- Carries one motor of a quadcopter; a pilot replaces it after a crash. 2,000 a year, four to a frame, and one spare should fit any corner.
- Datum: frame centre, x forward, y left, in mm. The front left motor axis is at (136, 160), 210 from the centre.
- The motor has four M3 threads, on a 19 circle or at the corners of a 19 square. The clip on its shaft needs an 11 hole.
- The root lies between two flat plates that reach about 65 out along the arm. M3 screws cross it at (15.25, 15.25) and (38.5, 43).
- The other three arms mirror this one about x = 0 and y = 0. None may swing in the clamp.
- A 5 mm post stands at (48.5, 21.5).
- Thrust is 35 N upward; the motor should rise no more than 3 mm.
- Mass up to 45 g. No carbon-fibre sheet is in stock.

A flat arm can be turned over to serve the other hand, so one routed shape fits all four corners. It is cut from 7 mm phenolic laminate.

The shank is 16 mm wide at the neck and about 18 mm at the clamp. At the outer screw hole about 15 mm of width is left: 35 x 152 / (15 x 49 / 6) = 43 MPa, which is safe.

Stiffness isn't. At 7 GPa the motor rises about 10 mm, so the 3 mm target is missed. A thickness of 10.5 mm would cure that but break the 45 g limit. The remedy is carbon-epoxy sheet in the same 7 mm; phenolic arms aren't for flight.

The root ends in two short faces, 0.02 mm short of the centre planes. They butt against the neighbours and stop any swing. A window between the screws saves weight.

Radial slots 3.4 mm wide take both motor patterns, round an 11.5 mm shaft hole.

The model, in CadQuery:

```python
"""Arm. Along +x from the frame's centre. Turned over, it serves on the other hand. Two screws pass through each root, and the four roots butt in a ring."""

import math
import cadquery as cq

MOTOR_DIAGONAL = 420
MOTOR_SPAN = 320  # from side to side
ARM_REACH = MOTOR_DIAGONAL / 2
ARM_ANGLE = math.degrees(math.asin(MOTOR_SPAN / MOTOR_DIAGONAL))  # from the centre line
ARM_T = 7
CORNER_R = 1.5
M3_CLEAR = 3.2
ARM_SCREW = (38.5, 43)
STACK = 30.5
WAIST = (15, 31)  # corner between the clamp's side and an arm
CROTCH = (21.5, 5.5)  # corner between the clamp's end and an arm
ROOT_GAP = 0.04  # between neighbouring roots, which stop each other from swinging
ROOT_CORNER_X = 18.5  # where the shank meets the clamp's side
ROOT_BUTT_W = 5
ROOT_INSIDE = [(10.5, 25.5, 2.5), (10.5, 12.5, 4), (CROTCH[0] - ROOT_BUTT_W, 6.5, 2.5)]
ROOT_WINDOW = [(27.5, 3), (27.5, -8.5), (51, -5), (51, -0.8)]  # along the arm, between its two screws; the bottom plate repeats it
ROOT_WINDOW_R = 1.8
ARM_W = 16  # at the neck; the shank widens toward the clamp
PAD_ANGLE = 53  # from the centre line
PAD_SIDE = [(-20.5, ARM_W / 2, 3), (-10.5, 16, 4), (0.5, 13.5, 12), (11, 15.7, 6)]
PAD_TIP = (38.5, 0, 3)
MOTOR_PCD = 19
MOTOR_SQUARE = 19
MOTOR_SLOT_W = 3.4  # standard M3 clearance
SHAFT_HOLE_D = 11.5
PAD_WINDOW = [(12, 0, 1.8), (17.5, 5.3, 1.8), (27, 0, 1.8)]


def with_right_half(corners):
    """A whole outline from its left half."""
    return corners + [(x, -y, *r) for x, y, *r in reversed(corners) if y]


def turned(corners, angle, to=(0, 0)):
    """Corners turned about their origin, which then goes to the given point."""
    c, s = math.cos(math.radians(angle)), math.sin(math.radians(angle))
    return [(to[0] + x * c - y * s, to[1] + x * s + y * c, *r) for x, y, *r in corners]


def rounded(corners, radius=CORNER_R):
    """A face through the corners, each rounded by its own radius or else by the given one."""
    points = [corner[:2] for corner in corners]
    sketch = cq.Sketch().polygon(points + points[:1])
    for x, y, *own in corners:
        r = own[0] if own else radius
        if r:
            sketch = sketch.reset().vertices(cq.selectors.NearestToPointSelector((x, y, 0))).fillet(r)
    return sketch.reset()


butt = ROOT_GAP / 2
root = [(ROOT_CORNER_X, WAIST[1], 2), (butt, WAIST[1], 0), (butt, WAIST[1] - ROOT_BUTT_W, 0), *ROOT_INSIDE,
        (CROTCH[0] - ROOT_BUTT_W, butt, 0), (CROTCH[0], butt, 0), (*CROTCH, 2)]
pad_twist = PAD_ANGLE - ARM_ANGLE
pad = turned(with_right_half(PAD_SIDE + [PAD_TIP]), pad_twist, (ARM_REACH, 0))
pad_window = turned(with_right_half(PAD_WINDOW), pad_twist, (ARM_REACH, 0))
slot_from, slot_to = MOTOR_PCD / 2, MOTOR_SQUARE / math.sqrt(2)

arm = cq.Workplane("XY").placeSketch(rounded(turned(root, -ARM_ANGLE) + pad[::-1])).extrude(ARM_T)
windows = (
    cq.Workplane("XY")
    .placeSketch(rounded(pad_window[::-1]), rounded(ROOT_WINDOW, ROOT_WINDOW_R))
    .extrude(ARM_T)
)
motor_holes = (
    cq.Workplane("XY")
    .transformed(offset=(ARM_REACH, 0, 0), rotate=(0, 0, pad_twist))
    .circle(SHAFT_HOLE_D / 2)
    .polarArray((slot_from + slot_to) / 2, 45, 360, 4)
    .slot2D(slot_to - slot_from + MOTOR_SLOT_W, MOTOR_SLOT_W)
    .extrude(ARM_T)
)
screw_holes = (
    cq.Workplane("XY")
    .pushPoints(turned([(STACK / 2, STACK / 2), ARM_SCREW], -ARM_ANGLE))
    .circle(M3_CLEAR / 2)
    .extrude(ARM_T)
)

result = arm.cut(windows).cut(motor_holes).cut(screw_holes)
```
